- Body of a 150 W servo motor in a picking robot; 1,200 a year. Three of each robot's four motors lie with +y up; the fourth stands with its shaft up.
- Datum: mounting face z = 0, shaft toward +z.
- Mount: 50 mm bore, at least 8 mm deep; four M4 threads on a 70 mm circle at 45 degrees; a 55 × 1 O-ring seals the face.
- Shaft seal 19 × 5 at z = 0 to 5. Grease that passes it must not reach the bearing, or the holding brake behind the stator.
- Front bearing 22 × 7 at z = −5 to −12 takes thrust both ways; a 22 × 1 bore circlip lies behind it.
- Stator 48 mm across, bonded in, z = −21.5 to −51.5. Its windings are 41 mm across, reach 4 mm past each end and need 3 mm of air.
- End shield at z = −75: 48 mm spigot, four M2.5 screws on a 53 mm circle.
- M12 × 1 power socket on +y at z = −58.25.
- Peak torque 1.43 N m.

Bearing, stator and end shield must share one axis, so the housing is turned from 6061-T6 with body and these bores in one chucking. The pilot and the seal's seat follow from the other end. Aluminium also carries the stator's heat away.

The body is 58 mm across, which leaves 5 mm round the stator. Ahead of the stack the bore steps down to 47 mm. That step stops the stator and keeps the 3 mm of air round its windings. The bond takes the peak torque: 60 N at 24 mm radius, or 0.013 MPa over the 30 mm stack.

The bearing sits between a shoulder at z = −5 and the circlip's groove, so it holds thrust in both directions.

The flange is 6 mm thick, turned to 79 mm and milled to 60 mm square. Its corners take the four screws. A 0.8 mm deep groove in its face holds the O-ring.

A 2.5 mm weep hole runs from the space between seal and bearing out through the flange. It leaves on −y, the low side of the three motors that lie down. In the upright motor it alone falls short: its lower edge is 1.25 mm above the bearing, so grease stands on the bearing before it drains. The front bearing is therefore a 608-2RS, whose rubbing seals keep that grease out of the balls and away from the brake below, at the price of a little friction. All four motors have it, so that they stay alike. The socket gets a small milled flat, with 3.8 mm of wall for its thread.

The model, in CadQuery:

```python
"""Motor housing."""

import cadquery as cq

RING_GAP, MOTOR_GROOVE = 0.8, (56, 1.5)  # room of the 1 mm O-rings; middle diameter and width of the groove round the motor's pilot
MOTOR_D, MOTOR_L, MOTOR_PILOT, MOTOR_PILOT_L, MOTOR_SCREW_R = 58, 75, 50, 5, 35
MOTOR_FLANGE = (60, 79, 6)  # across flats, across corners, thickness
MOTOR_BEARING = (8, 22, 7)  # in front a 608-2RS: with the shaft up, grease stands on it below the weep hole
FRONT_SEAT = 12
FRONT_WALL = 14.5
CIRCLIP, CIRCLIP_GROOVE = (18, 23, 1), 1.1  # DIN 472 22 x 1 as it lies in its groove, behind the front bearing
SEAL = (12, 19, 5)
WEEP_D = 2.5
STATOR_D = 48
STATOR_STEP = 0.5
WINDING_L = 4
WINDING_AIR = 3
STACK_AT = -FRONT_WALL - WINDING_AIR - WINDING_L
END_SCREW_R = 26.5
SOCKET_AT = -58.25
THREADS = {2: (0.4, 2.4, 3.8, 1.5), 2.5: (0.45, 2.9, 4.5, 2), 3: (0.5, 3.4, 5.5, 2.5), 4: (0.7, 4.5, 7, 3), 5: (0.8, 5.5, 8.5, 4), 6: (1, 6.6, 10, 5), 8: (1.25, 9, 13, 6)}
SLIP = 0.04
TIGHT = 0.01
END_THREAD = (2.5, 6)


def section(points):
    """A closed outline through (r, z) points; a third number chamfers that corner."""
    path = []
    for before, here, after in zip([points[-1], *points], points, [*points[1:], points[0]]):
        at = cq.Vector(*here[:2])
        if len(here) > 2:
            path += [at + (cq.Vector(*other[:2]) - at).normalized() * here[2] for other in (before, after)]
        else:
            path.append(at)
    return cq.Workplane("XZ").polyline([(p.x, p.y) for p in path]).close()


def thread_depths(d, depth):
    """Tap drill, and how deep it goes for a blind thread."""
    return d - THREADS[d][0], depth + 3 * THREADS[d][0]


def tapped(d, depth):
    """A blind thread with its drilled end, from z = 0 down."""
    core, deep = thread_depths(d, depth)
    outline = section([(0, 0), (d / 2, 0), (d / 2, -depth), (core / 2, -depth), (core / 2, -deep), (0, -deep - 0.3 * core)])
    return outline.revolve(360, (0, 0, 0), (0, 1, 0))


MOTOR_SEAT_R, FRONT_SHOULDER, CIRCLIP_AT = (MOTOR_BEARING[1] - TIGHT) / 2, MOTOR_BEARING[2] - FRONT_SEAT, -FRONT_SEAT - CIRCLIP[2]
MOTOR_HOUSING = [(SEAL[1] / 2, MOTOR_PILOT_L, 0.3), ((MOTOR_PILOT - SLIP) / 2, MOTOR_PILOT_L, 0.5), ((MOTOR_PILOT - SLIP) / 2, 0), (MOTOR_FLANGE[1] / 2, 0), (MOTOR_FLANGE[1] / 2, -MOTOR_FLANGE[2]),
                 (MOTOR_D / 2, -MOTOR_FLANGE[2]), (MOTOR_D / 2, -MOTOR_L), (STATOR_D / 2, -MOTOR_L, 0.4), (STATOR_D / 2, STACK_AT), (STATOR_D / 2 - STATOR_STEP, STACK_AT), (STATOR_D / 2 - STATOR_STEP, -FRONT_WALL),
                 (MOTOR_SEAT_R, -FRONT_WALL, 0.4), (MOTOR_SEAT_R, FRONT_SHOULDER), (8, FRONT_SHOULDER), (8, 0), (SEAL[1] / 2, 0)]
WEEP_HOLE = (0, -MOTOR_FLANGE[0] / 2, -WEEP_D)  # what passes the seal drains here, ahead of the bearing and the brake
SOCKET_FRAME = cq.Plane(origin=(0, MOTOR_D / 2 - 1.2, SOCKET_AT), xDir=(1, 0, 0), normal=(0, 1, 0))
END_FRAME = cq.Plane(origin=(0, 0, -MOTOR_L), xDir=(1, 0, 0), normal=(0, 0, -1))


def make_motor_housing():
    circlip_groove = cq.Workplane("XY", origin=(0, 0, CIRCLIP_AT)).circle(CIRCLIP[1] / 2).extrude(CIRCLIP_GROOVE)
    ring_groove = (
        cq.Workplane("XY")
        .circle((MOTOR_GROOVE[0] + MOTOR_GROOVE[1]) / 2)
        .circle((MOTOR_GROOVE[0] - MOTOR_GROOVE[1]) / 2)
        .extrude(-RING_GAP)
    )
    screw_holes = (
        cq.Workplane("XY")
        .polarArray(MOTOR_SCREW_R, 45, 360, 4)
        .circle(THREADS[4][1] / 2)
        .extrude(-MOTOR_FLANGE[2])
    )
    weep_hole = cq.Workplane("XZ", origin=WEEP_HOLE).circle(WEEP_D / 2).extrude(-MOTOR_FLANGE[0] / 2)
    thread = tapped(*END_THREAD).val()
    end_threads = (
        cq.Workplane(END_FRAME)
        .polarArray(END_SCREW_R, 45, 360, 4)
        .eachpoint(lambda loc: thread.moved(loc), useLocalCoordinates=True)
    )
    socket_seat = cq.Workplane(SOCKET_FRAME).circle(8).extrude(3)
    socket_hole = cq.Workplane(SOCKET_FRAME).circle(6).extrude(-6)  # M12 x 1 for the power socket

    return (
        section(MOTOR_HOUSING)
        .revolve(360, (0, 0, 0), (0, 1, 0))
        .cut(circlip_groove)
        .intersect(cq.Workplane("XY").box(MOTOR_FLANGE[0], MOTOR_FLANGE[0], 2 * MOTOR_L))
        .cut(ring_groove)
        .cut(screw_holes)
        .cut(weep_hole)
        .cut(end_threads)
        .cut(socket_seat)
        .cut(socket_hole)
    )


result = make_motor_housing()
```
